- Keeps the inner rings of two ball bearings apart inside a load roller.
- Axle through the middle: 20 mm.
- Bearings: 6204, inner ring 20 mm bore and about 28.6 mm outside at its face. The roller's own shoulders hold the outer rings 17 mm apart.
- The roller's bore round the spacer is 42 mm.
- An M8 screw clamps the inner rings and whatever stands between them with up to 15 kN. The bearings must still turn freely.
- The spacer stands still with the axle. Sealed bearings on both sides keep it dry.
- Needed: 120 a year.

Length is what matters here. The outer rings sit 17 mm apart, so the spacer is 17 mm too. A shorter one would let the clamp screw load the balls sideways.

The outside is 26 mm, which keeps it on the inner ring's face and off the seal and outer ring. The bore is 20.5 mm, so it slides over the axle and the bearings alone do the centring. That leaves an end face of π/4 × (26² − 20.5²) = 201 mm², and 15 kN presses it with 75 MPa, which plain steel bears.

It is drilled and parted from free-cutting bar, then faced to length so that both ends are parallel. Zinc plating is enough inside a closed roller.

The model, in OpenSCAD:

```openscad
// Roller spacer.

$fn = 96;

ROLLER_W = 45;
BEARING_W = 14;

eps = 0.01;

module ring(inside, outside, height) {
    difference() {
        cylinder(d = outside, h = height);
        translate([0, 0, -eps])
            cylinder(d = inside, h = height + 2 * eps);
    }
}

module roller_spacer() {
    ring(20.5, 26, ROLLER_W - 2 * BEARING_W);
}

roller_spacer();
```
